The top of a foosball table's cabinet is a patchwork of board edges and two end decks. One surface has to cover them all, where players lean, put down drinks and slide their hands.

Datum: centre of the table.
- Cabinet outside: 1,416 x 762 mm. Inside, the goal walls' faces are at x = ±604 and the side walls' faces at y = ±343.
- All edges below are flush and flat, and are filed together with this part after gluing.
- Score posts stand at (±650, ±84); a 4 mm screw passes through at each, into a 2.8 mm pilot hole, 22 mm deep, in the deck.
- A player leans with 800 N; the boards below carry it.
- Wet glasses, rings and sleeves, indoors.
- No joint may show.
- 300 a year.

One piece is the only way to show no joint, so the facing is a closed frame cut by laser from a single sheet of phenolic laminate. It resists wet glasses and wear. At 1 mm it needs no strength of its own, since the boards carry the player.

The frame measures 1,418 x 764 mm with an opening of 1,206 x 684 mm. It therefore stands 1 mm proud of every edge, inside and out. That covers small errors in the glued cabinet, and the surplus is filed flush afterwards.

The long sides are only 40 mm wide and the ends 106 mm, so the frame is floppy until it is glued. The four 4.5 mm holes for the score posts' screws help here: stepped pins, 4.5 mm thick in the frame and 2.8 mm in the decks' pilot holes, hold the frame in place as it is laid.

The opening's four corners have a radius of 3 mm, because from a sharp inside corner the laminate can crack, in handling or later on the table. The filing has to leave them round. Taking 1 mm off all the way round widens the radius to 4 mm, and each corner then reaches 1.7 mm over the field from where the walls meet.

CAD program (FreeCAD, mm):

```python
"""Top facing. One seamless laminate over the decks and the edges of the walls. Pins in the scorers' holes guide it as it is laid."""

import FreeCAD as App
import Part
from FreeCAD import Vector

LENGTH = 1416
WIDTH = 762
FACING = 1
TRIM = 1  # the outer facings are laid this much proud, then filed flush and eased; they are drawn as laid
CORE_W = WIDTH - 2 * FACING
BOARD = 18
FACED = BOARD + FACING  # the field and the walls round it are MDF under a hard laminate
INSIDE_Y = CORE_W / 2 - BOARD
FIELD_X = 604
FIELD_Y = INSIDE_Y - FACED
CORNER_R = 3  # from a sharp inside corner the laminate can crack; the filing leaves it round
SCREW_CLEAR = 4.5
SCORER_X = 650
POST_Y = 84


def centred_box(length, width, height):
    return Part.makeBox(length, width, height, Vector(-length / 2, -width / 2, 0))


opening = centred_box(2 * (FIELD_X - TRIM), 2 * (FIELD_Y - TRIM), FACING)
corners = [e for e in opening.Edges if e.BoundBox.ZLength > FACING / 2]
opening = opening.makeFillet(CORNER_R, corners)

holes = [
    Part.makeCylinder(SCREW_CLEAR / 2, FACING, Vector(x, y, 0))
    for x in (-SCORER_X, SCORER_X)
    for y in (-POST_Y, POST_Y)
]

result = centred_box(LENGTH + 2 * TRIM, WIDTH + 2 * TRIM, FACING).cut([opening] + holes)
Part.show(result)
```
